Each stator tooth of a servo motor needs insulation between steel and wire, made as two equal pieces pushed on from both ends. Twelve teeth make 24 pieces a motor, 1.44 million a year.

Take the end of the tooth stack as zero height and measure radius from the motor's axis. The tooth is 10.5 mm wide between its shoe, which ends at 44.8, and the yoke, which starts at 54.5. The shoe is 18.6 mm wide. The stack is 32 mm long. The next tooth's space begins at a line 15° from the tooth's centre.

Paper 0.18 mm thick already lines the slot. The coil is 42 turns of 0.95 mm wire, machine-wound under tension. At the rear end a circuit board rests on the pieces, 8 mm above the stack. The winding may reach 130 °C, and its heat must cross to the steel. The wound stator is dipped in varnish and baked.

Heat and winding tension point to glass-filled PBT, injection moulded, in a flame-retardant grade.

The piece is half a bobbin. Its skirts run 15.7 mm down the slot, so two formers nearly meet in the middle of the stack and plastic fills most of the way from the coil to the paper. At the root they stand 0.2 mm off the tooth, just enough for the 0.18 mm paper. They are 1 mm thick at the root and draw down to about 0.7 at the tip, from 0.5° of draft on each face. The draft opens gaps that grow to 0.14 mm on the coil's side and 0.16 mm on the paper's. The varnish must fill them: left as air, they would hold back more heat than the plastic does.

A 1.5 mm cap covers the end of the tooth. Its edges are rounded to 1.2 mm so that the wire isn't kinked. Two flanges, 8 mm high, keep the turns in place and carry the board. The outer one reaches 13.8 mm to each side, inside the 15° line. The mould parts at the tooth's end face.

The model, in CadQuery:

```python
"""Coil former. Half a bobbin. It sits on the end of a tooth at z = 0, and its skirts reach to the middle of both slot liners, so that the coil's heat crosses plastic, and varnish in the narrow gaps that the draft leaves."""

import math
import cadquery as cq

SHEET_T = 0.5
SHEETS = 64
STACK = SHEET_T * SHEETS
TOOTH_W = 10.5
SHOE_BACK, SHOE_W, YOKE_FACE = 44.8, 18.6, 54.5  # the first and last are radii along the tooth, the second a width across it
FORMER_WALL, FORMER_CAP, FORMER_H, FORMER_SKIRT, FORMER_PLAY = 1, 1.5, 8, STACK / 2 - 0.3, 0.2
DEEP_DRAFT = 0.5

FORMER_IN, FORMER_OUT, FORMER_SIDE = SHOE_BACK + FORMER_PLAY, YOKE_FACE - FORMER_PLAY, TOOTH_W / 2 + FORMER_PLAY

wing_in, wing_out, t = SHOE_W / 2 + 1.5, 13.8, FORMER_WALL


def lining(d=0):
    """The outline of one skirt, drawn in by d on every side."""
    x0, x1, y0 = FORMER_IN + d, FORMER_OUT - d, FORMER_SIDE + d
    wall = t - 2 * d
    return [(x0, y0), (x1, y0), (x1, wing_out - d), (x1 - wall, wing_out - d), (x1 - wall, y0 + wall),
            (x0 + wall, y0 + wall), (x0 + wall, wing_in - d), (x0, wing_in - d)]


skirt = (
    cq.Workplane("XY")
    .polyline(lining()).close()
    .workplane(offset=-FORMER_SKIRT)
    .polyline(lining(FORMER_SKIRT * math.tan(math.radians(DEEP_DRAFT)))).close()
    .loft(ruled=True, combine=False)
)

flange_in = (
    cq.Workplane("XY")
    .moveTo(FORMER_IN + t / 2, 0)
    .rect(t, 2 * wing_in)
    .extrude(FORMER_H, taper=DEEP_DRAFT)
)
flange_out = (
    cq.Workplane("XY")
    .moveTo(FORMER_OUT - t / 2, 0)
    .rect(t, 2 * wing_out)
    .extrude(FORMER_H, taper=DEEP_DRAFT)
)

cap = (
    cq.Workplane("XY", origin=(FORMER_IN + t / 2, 0, 0))
    .box(FORMER_OUT - FORMER_IN - t, 2 * (FORMER_SIDE + t), FORMER_CAP, centered=(False, True, False))
    .edges("|X and >Z")
    .fillet(1.2)
)

result = (
    cap
    .union(flange_in)
    .union(flange_out)
    .union(skirt)
    .union(skirt.mirror("XZ"))
)
```
